The outermost leg of a pocket folding ruler carries a capped measuring end and a hinge. Sizes in mm; measuring end x 0, inner edge y 0, outside face z 0.
- Outline with fittings: x 0 to −152.25, y 0 to −12.7, z 0–4.5.
- End cap: 0.5 thick over end and both faces, 7.2 long, inside bends of radius 0.4; 1.8 pin at x −4.4, y −6.35.
- Hinge axis: x −152.25, z 4.5; 4.6 barrel.
- Strips 0.8 thick: whole outer edge; 15 of the inner edge at the hinge. 1.6 cross pins 5.5 and 12 from hinge, z 2.25.
- Outer edge pins: 1.6, entering 8.7, at 44, 76, 108, 140, same z.
- A 1.5 dowel, standing out 1.4, meets the inside face mid-width, 98.5 from the hinge.
- Eighths and tenths outside, lines 4.2, 8.5, 10.5 from the outer edge; sixteenths inside.
- 10 N on the end; 20,000 a year.

Wood keeps a full 4.5 mm leg light, and maple is hard enough to hold pins and fine cuts. The grain runs along the leg. At the cross pin nearest the hinge, the wood alone sees about 10 × 147 / 36 = 41 MPa, well under the roughly 110 MPa that maple bears in bending.

The leg is routed and drilled, then varnished. Its measuring end starts 0.5 mm back and is rebated 0.5 mm on both faces as far as x −7.3, which brings the cap flush and leaves 0.1 mm at its rear edge. Chamfers of 0.4 mm clear the cap's bends. A 5.2 mm hollow gives the barrel 0.3 mm all round.

The pins are tight in bores 0.1 mm under size. The dowel's socket is 1.6 mm wide and 1.9 mm deep, so the dowel locates the leg without bottoming. All marks are vee cuts 0.25 mm deep and are measured from the capped end, which is the user's zero.

The part in CadQuery (millimetres):

```python
"""Left end leg."""

import math

import cadquery as cq

INCH = 25.4
LEG = 6 * INCH
WIDTH = INCH / 2
THICK = 4.5
SETBACK = 0.3  # folded, the measuring end lies this far short of the next leg's far end, so that the ruler's middle joint can open; half of it comes off this leg
END_L = LEG - SETBACK / 2
FIT = 0.1  # past the end cap and the short strip at the hinge
UPPER, LOWER = 1, -1
STRIP = 0.8
WOOD = WIDTH - STRIP
LEAF = 15
BARREL = 4.6
HOLLOW = BARREL + 0.6  # round the barrel, in the legs' ends
LEAD_IN = 0.4  # on the tongues; it also clears the tips' bends
TIP_L = 7.2
TIP_T = 0.5
PIN, FACE_PIN = 1.6, 1.8
PIN_BORE, FACE_BORE = PIN - 0.1, FACE_PIN - 0.1  # in the wood
BORE_DEPTH = 9
LEAF_PINS = [5.5, 12]
END_PINS = [LEAF_PINS[1] + 32 * n for n in range(1, 5)]
TIP_PIN = (-4.4, WIDTH / 2)
SOCKET = (1.6, 1.9)
FACE_DOWEL = 98.5
GAUGE = (4.2, 8.5, 10.5)
LONG = 11.3
HALVES = [(1, 1, 0, LONG), (1 / 2, 1, 0, 7)]
EIGHTHS = HALVES + [(1 / 4, 1 / 2, 0, 4.8), (1 / 8, 1 / 4, 0, GAUGE[0])]
TENTHS = [(1 / 10, 1 / 10, *GAUGE[1:]), (1 / 2, 1, GAUGE[2], LONG)]
SIXTEENTHS = EIGHTHS + [(1 / 16, 1 / 8, 0, 2.8)]  # on the inside faces
SCALE = {LOWER: EIGHTHS + TENTHS, UPPER: SIXTEENTHS}  # the outside and the inside face
WOOD_MARK = 0.25


def ticks(row, near, far):
    """The x of each tick of a row, from near to far off the tip."""
    first, pitch, count = row[0] * INCH, row[1] * INCH, round(LEG / INCH / row[1])
    return [-first - n * pitch for n in range(count) if near < first + n * pitch < far - WOOD_MARK]


def grooves(plane, positions, face, z, depth):
    """Triangles on the plane, each pointing into the upper or lower face at z."""
    half = depth * math.sqrt(3) / 2
    for p in positions:
        base, tip = z + face * depth / 2, z - face * depth
        plane = plane.polyline([(p - half, base), (p + half, base), (p, tip)]).close()
    return plane


def engraved(blank, face, z, near, far, depth):
    """The blank with the scale of its upper or lower face, which lies at z."""
    if face == LOWER:
        plane = cq.Workplane("YZ", origin=(-near, 0, 0))
        lines = [WIDTH - line for line in GAUGE]
        blank = blank.cut(grooves(plane, lines, face, z, depth).extrude(near - far))
    for row in SCALE[face]:
        plane = cq.Workplane("XZ", origin=(0, WIDTH - row[2], 0))
        marks = grooves(plane, ticks(row, near, far), face, z, depth)
        blank = blank.cut(marks.extrude(row[3] - row[2]))
    return blank


rebate_l = TIP_L + FIT

# a tongue at one end
leg = (
    cq.Workplane("XZ")
    .polyline(
        [
            (-END_L, 0),
            (-rebate_l, 0),
            (-rebate_l, TIP_T),
            (-TIP_T, TIP_T),
            (-TIP_T, THICK - TIP_T),
            (-rebate_l, THICK - TIP_T),
            (-rebate_l, THICK),
            (-END_L, THICK),
        ]
    )
    .close()
    .extrude(-WOOD)
    .edges("|Y")
    .edges(">X")
    .chamfer(LEAD_IN)
)

# hollow and leaf recess at the other
hollow = cq.Workplane("XZ").moveTo(-END_L, THICK).circle(HOLLOW / 2).extrude(-WOOD)
recess = (
    cq.Workplane("XY", origin=(-END_L, 0, 0))
    .rect(LEAF + FIT, STRIP, centered=False)
    .extrude(THICK)
)
leg = leg.cut(hollow).cut(recess)

# pin holes
leaf_pins = (
    cq.Workplane("XZ")
    .pushPoints([(x - END_L, THICK / 2) for x in LEAF_PINS])
    .circle(PIN_BORE / 2)
    .extrude(-WOOD)
)
tip_pin = cq.Workplane("XY").moveTo(*TIP_PIN).circle(FACE_BORE / 2).extrude(THICK)
binding_pins = (
    cq.Workplane("XZ", origin=(0, WOOD, 0))
    .pushPoints([(x - END_L, THICK / 2) for x in END_PINS])
    .circle(PIN_BORE / 2)
    .extrude(BORE_DEPTH)
)
leg = leg.cut(leaf_pins).cut(tip_pin).cut(binding_pins)

# scales
leg = engraved(leg, LOWER, 0, rebate_l, END_L, WOOD_MARK)
leg = engraved(leg, UPPER, THICK, rebate_l, END_L - HOLLOW / 2, WOOD_MARK)

socket = (
    cq.Workplane("XY", origin=(FACE_DOWEL - END_L, WIDTH / 2, THICK))
    .circle(SOCKET[0] / 2)
    .extrude(-SOCKET[1])
)
leg = leg.cut(socket)

result = leg.mirror("XZ")  # drawn at +y so far; the leg lies at -y
```
